Each of the four towers under a hand-moved microscope platform has four columns at the corners of a 50 mm square, and this is a column's longest piece: it holds a 25 mm round spacer below and a 25 mm round extension above 100 mm apart, within 0.02 mm so that the towers match. An M6 screw stands 11 mm up out of the spacer; above, a loose M6 stud, 25 mm long, joins the first of two 50 mm extensions, and where a lower microscope needs neither, an M6 screw reaches 15 mm down instead. A push on the deck puts 63 N sideways on a column 200 mm tall and up to 450 N along it, a ratchet must pass between the columns to a table bolt, the towers are wiped with water and ethanol, and 1,600 pieces are needed a year.

Two flat ends at an exact distance make this a turned part. It is cut from 6061-T6 bar, faced at both ends to 100 mm and anodised. Sixteen in steel would add 4 kg to the platform.

**Diameter:** 25 mm matches the pieces above and below and leaves 25 mm between columns for the ratchet. With both ends held square, the column leans 63 x 200³ / (12 x 69,000 x 19,200) = 0.03 mm. The wide faces also keep the joints shut: a bending moment of 6.3 N m, with the 450 N pulling along the column, needs only about 2.5 kN of screw pull (6,300 x 8 / 25 + 450).

**Threads:** M6, 19 mm deep at each end. A 25 mm stud run right home still stands 6 mm proud for the next piece, and the 15 mm screw end doesn't bottom.

**Cross hole:** 5 mm, at mid-length. A bar through it holds the post while its neighbours are tightened.

The ends have 0.3 mm chamfers.

CAD program (build123d, mm):

```python
"""Long post."""

from build123d import *

M6 = 6
POST_D, POST_EDGE, CROSS_D = 25, 0.3, 5
LONG_L = 100
POST_TAP = 19
LOW, HIGH = (Align.CENTER, Align.CENTER, Align.MIN), (Align.CENTER, Align.CENTER, Align.MAX)


def on(z, points):
    return [Pos(x, y, z) for x, y in points]


def under(z, points):
    return [Pos(x, y, z) * Rot(180, 0, 0) for x, y in points]


def beside(y, points, way):
    """Places (x, z) on an upright face at y, which looks along way * Y."""
    return [Pos(x, y, z) * Rot(-90 * way, 0, 0) for x, z in points]


def bore(d, deep):
    """A hole that goes in from each of the current places."""
    Cylinder(d / 2, deep, align=HIGH, mode=Mode.SUBTRACT)


length = LONG_L

with BuildPart() as spacer:
    Cylinder(POST_D / 2, length, align=LOW)
    chamfer(spacer.edges().filter_by(GeomType.CIRCLE), POST_EDGE)
    with Locations(*on(length, [(0, 0)]), *under(0, [(0, 0)])):
        bore(M6, POST_TAP)
    with Locations(*beside(POST_D / 2, [(0, length / 2)], 1)):  # takes a tommy bar
        bore(CROSS_D, POST_D)

result = spacer.part
```
